In a vending machine, a cup travels on an upright column that slides along two rails. A plate must join column, rails and drive.

Datum: centre of the plate's underside; x along the rails.

- Two guide carriages lie under it at y ±46 mm, each with M3 threads at x ±10 and ±12.5 mm across.
- The column is 12 mm thick and 70 mm wide along x. It stands square on y = 0, with M5 threads in its foot at x ±26 mm.
- The drive's block hangs below, with M5 threads at x 11, y ±20 mm. It pushes with up to 420 N.
- Stroke 560 mm, between rubber buffers whose faces are 630 mm apart. They are centred at y -42 mm, 5 mm above the underside.
- A customer may press 50 N on the cup's ring, 140 mm in front of the column.
- Dry, indoors; 300 a year.

Stroke and buffers leave exactly 70 mm for the length, which also suits the column. Across, 124 mm covers both carriages with a margin outside their screws. A thickness of 10 mm puts solid edge in front of the buffers' centres.

The column must stand square, and two screws alone would let it twist. I mill a groove 12.1 mm wide and 2 mm deep across the top, so the plate locates it and the screws only pull it down.

The groove is also the weakest section: 8 mm thick and 59 mm wide between screw holes. A 50 N press at 140 mm gives 7,000 N mm, or 7,000 / 629 = 11 MPa, so 6061-T6 is far from its limit. Aluminium keeps the moving mass low.

All twelve holes are plain clearance holes, so the fitter can align both carriages before tightening.

The model, in build123d:

```python
"""Saddle."""

import math
from build123d import *

def grid(us, vs):
    return [(u, v) for u in us for v in vs]


def around(centre, half):
    return (centre - half, centre + half)


def shifted(origin, points):
    return [(origin[0] + u, origin[1] + v) for u, v in points]


X, Y, Z = Vector(1, 0, 0), Vector(0, 1, 0), Vector(0, 0, 1)
CUT = Mode.SUBTRACT
CLEAR = {3: 3.4, 4: 4.5, 5: 5.5, 6: 6.6, 8: 9}  # clearance holes, ISO 273 medium
SHELF_Z = 440
CARRIAGE_H = 16
CARRIAGE_HOLES = grid(around(0, 10), around(0, 12.5))
SADDLE = (70, 124)
SADDLE_T = 10
RIDGE_Y = 46
RIDGE_H = 36
SADDLE_Z = SHELF_Z + RIDGE_H + CARRIAGE_H
BLOCK_SCREWS = grid([11], around(0, 20))
COLUMN_T, COLUMN_ZS, COLUMN_SCREWS = 12, (SADDLE_Z + SADDLE_T - 2, 918), grid(around(0, 26), [0])


def across(axis, at):
    """The sketch plane square to an axis: (y, z) across X, (x, z) across Y, (x, y) across Z."""
    return {"X": Plane.YZ.offset(at), "Y": Plane.XZ.offset(-at), "Z": Plane.XY.offset(at)}[axis]


def outline(corners):
    """A sketch through corners (u, v) or (u, v, radius)."""
    points, turns = [Vector(c[0], c[1]) for c in corners], []
    for k, corner in enumerate(corners):
        here = points[k]
        back, on = (points[k - 1] - here).normalized(), (points[(k + 1) % len(points)] - here).normalized()
        radius, half = (corner[2] if len(corner) > 2 else 0), math.radians(back.get_angle(on)) / 2
        reach = radius / math.tan(half)
        turns.append((here + back * reach, here + (back + on).normalized() * (radius / math.sin(half) - radius), here + on * reach) if radius else (here,))
    with BuildSketch() as sketch:
        with BuildLine():
            for last, turn in zip(turns[-1:] + turns, turns):
                if (turn[0] - last[-1]).length > 1e-6:
                    Line(last[-1], turn[0])
                if len(turn) == 3:
                    ThreePointArc(*turn)
        make_face()
    return sketch.sketch


def panel(u0, u1, v0, v1, radius=0):
    return outline([(u0, v0, radius), (u1, v0, radius), (u1, v1, radius), (u0, v1, radius)])


def window(centre, width, height, radius=0):
    return panel(*around(centre[0], width / 2), *around(centre[1], height / 2), radius)


def prism(axis, sketch, start, end, mode=Mode.ADD):
    """Extrudes a sketch along an axis."""
    extrude(across(axis, start) * sketch, amount=end - start, dir={"X": X, "Y": Y, "Z": Z}[axis], mode=mode)


def rounds(axis, centres, d, start, end, mode=Mode.ADD):
    with BuildSketch() as sketch:
        with Locations(*centres):
            Circle(d / 2)
    prism(axis, sketch.sketch, start, end, mode)


def holes(axis, centres, d, start, end):
    rounds(axis, centres, d, start, end, CUT)


def block(xs, ys, zs, mode=Mode.ADD):
    prism("Z", panel(*xs, *ys), *zs, mode)


with BuildPart() as saddle:
    prism("Z", window((0, 0), *SADDLE, 3), 0, SADDLE_T)
    block(around(0, SADDLE[0] / 2), around(0, COLUMN_T / 2 + 0.05), (COLUMN_ZS[0] - SADDLE_Z, SADDLE_T), CUT)  # locates the column
    holes("Z", [hole for y in around(0, RIDGE_Y) for hole in shifted((0, y), CARRIAGE_HOLES)], CLEAR[3], 0, SADDLE_T)
    holes("Z", BLOCK_SCREWS + COLUMN_SCREWS, CLEAR[5], 0, SADDLE_T)

result = saddle.part
```
